A wall-mounted exercise fan sits behind a round front guard made of concentric rings. This ring is one of them.

- It lies on the front of seven radial spokes of 5 mm round steel, evenly spaced, and is joined to each.
- The next ring inward has its outer edge at a radius of 109.25 mm from the fan's axis. The next ring outward has its inner edge at 122.75 mm.
- No gap between rings may exceed 6 mm, so that fingers stay out.
- A hand leaning on the guard with 150 N spreads over at least five rings. Allow 30 N on this one, midway between two spokes, without lasting bend.
- Indoor gym air and sweaty hands.
- 1,000 a year.

The free band between the neighbouring rings is 13.5 mm wide. A 2.5 mm wire on a centreline radius of 116 mm sits in its middle and leaves 5.5 mm on each side.

Spokes cross it every 2π x 116 / 7 = 104 mm. Taken as a straight bar fixed at both ends, 30 N at mid-span gives 30 x 104 / 8 = 390 N mm. On a section of 1.53 mm³ that is 254 MPa. Mild steel at 235 MPa would take a set, so the wire is cold-drawn S355.

The ring is rolled from wire and its ends are butt welded. Plain round wire suits resistance welding, because it touches each round spoke at one point, where the two sink together by about 0.3 mm. Black powder coat follows once the whole guard is welded.

The part in CadQuery (millimetres):

```python
"""Face ring 5. The fan's axis runs along y, AXIS_Z above the origin."""

from math import cos, radians, sin
import cadquery as cq

AXIS_Z = 501.5  # height of the fan's axis
WIRE = 2.5
RING_PITCH = 8
FIRST_RING_R = 84
CAGE_R = 240
CAGE_CORNER = 40


def ring_place(k):
    """Radius and depth of the front guard's ring k: across the face, round the corner, along the side."""
    flat, corner = CAGE_R - CAGE_CORNER, radians(90) * CAGE_CORNER
    past = FIRST_RING_R + k * RING_PITCH - flat
    turn = min(max(past, 0), corner) / CAGE_CORNER
    return flat + min(past, 0) + CAGE_CORNER * sin(turn), CAGE_CORNER * (1 - cos(turn)) + max(past - corner, 0)


def face_ring(number):
    r, depth = ring_place(number - 1)
    return (
        cq.Workplane("XY", origin=(0, depth, AXIS_Z))
        .moveTo(r, 0)
        .circle(WIRE / 2)
        .revolve(360, (0, 0, 0), (0, 1, 0))
    )


result = face_ring(5)
```
